This is the left side member of the table under a bench-top gauge of about 100 kg. It runs front to rear; all places count from its front end.

- Four cross members, 40 mm square, butt against its inner face with their middles at 20, 261, 557 and 930 mm and their tops level with its own. Each has an M8 thread, 16 mm deep, in the middle of its end.
- Bench feet with M8 studs 10 mm long stand under it at 66 and 886 mm.
- The hood stands on top, held by M8 screws from above at 310 and 840 mm.
- A 40 mm square cap with a ribbed 6.9 mm peg closes each end.

It takes half the weight, 500 N, and forks may lift the machine under it. The bench is 1100 mm deep. We need 60 a year.

Feet, hood and cross members all ask for M8 joints along one straight member. Slotted 40 mm profile in 6063-T6, sawn to 950 mm, gives half of them without machining: nuts in its slots take the studs below and the hood's screws above. The slots are 12.25 mm deep, so a 10 mm stud doesn't touch bottom.

Only the four cross holes are drilled, 9 mm in diameter. Each has a 14 mm counterbore, 14 mm deep from the outer face. That is just past the slot's floor, which is only 12 mm wide and would not seat a 13 mm screw head flat. An M8 x 40 screw then reaches 40 - (40 - 14) = 14 mm into the cross member.

The outer holes lie 20 mm from the ends, which brings the end cross members flush. The 6.8 mm core stays untapped, to grip the caps' pegs.

The model, in CadQuery:

```python
"""Left table rail."""

import cadquery as cq

LEFT = -1
SLAB_Y = 123
SLAB_FOOT_DY = 148
PROFILE = 40
MOUTH, LIP, FLOOR, WIDTH, CORE = 8.2, 4.5, 12.25, 20, 6.8  # slot I8: mouth, lip, floor, width, core
THREAD, SINK = 8, 14  # thread, depth of the counterbore
HOOD_FRONT = -86
HOOD_BACK = 664
TABLE_FRONT = -286
HALF = PROFILE / 2
POST_Y = (HOOD_FRONT + HALF, HOOD_BACK - HALF)
TABLE_CROSS_Y = (TABLE_FRONT + HALF, SLAB_Y - SLAB_FOOT_DY, SLAB_Y + SLAB_FOOT_DY, POST_Y[1])
CLEAR = {3: 3.4, 4: 4.5, 5: 5.5, 6: 6.6, 8: 9}
COUNTERBORE = {3: 6.5, 4: 8, 5: 10, 6: 11, 8: 14}


def mirrored(half):
    """A closed outline from its right half."""
    return [*half, *[(-u, v) for u, v in reversed(half) if u]]


def profile(length):
    """A length of slotted profile along z."""
    root = HALF - FLOOR
    floor_half = root - 1.75
    outline = mirrored([
        (floor_half, root),
        (WIDTH / 2, root + WIDTH / 2 - floor_half),
        (WIDTH / 2, HALF - LIP),
        (MOUTH / 2, HALF - LIP),
        (MOUTH / 2, HALF),
    ])
    groove = cq.Workplane("XY").polyline(outline).close().extrude(length)

    body = (
        cq.Workplane("XY")
        .rect(PROFILE, PROFILE)
        .extrude(length)
        .edges("|Z")
        .fillet(PROFILE / 10)
        .faces(">Z")
        .workplane()
        .hole(CORE)
        .faces(">Z")
        .workplane()
        .rarray(30, 30, 2, 2)
        .hole(5.5)
    )
    for angle in (0, 90, 180, 270):
        body = body.cut(groove.rotate((0, 0, 0), (0, 0, 1), angle))
    return body


side = LEFT

rail = profile(HOOD_BACK - TABLE_FRONT)

# The bolt holes are counterbored from the outer side, with local x along the rail
bolt_side = cq.Plane(origin=(side * HALF, 0, 0), xDir=(0, 0, 1), normal=(side, 0, 0))
bolt_holes = (
    cq.Workplane(bolt_side)
    .pushPoints([(y - TABLE_FRONT, 0) for y in TABLE_CROSS_Y])
    .circle(CLEAR[THREAD] / 2)
    .extrude(-PROFILE)
)
counterbores = (
    cq.Workplane(bolt_side)
    .pushPoints([(y - TABLE_FRONT, 0) for y in TABLE_CROSS_Y])
    .circle(COUNTERBORE[THREAD] / 2)
    .extrude(-SINK)
)

result = rail.cut(bolt_holes).cut(counterbores)
```
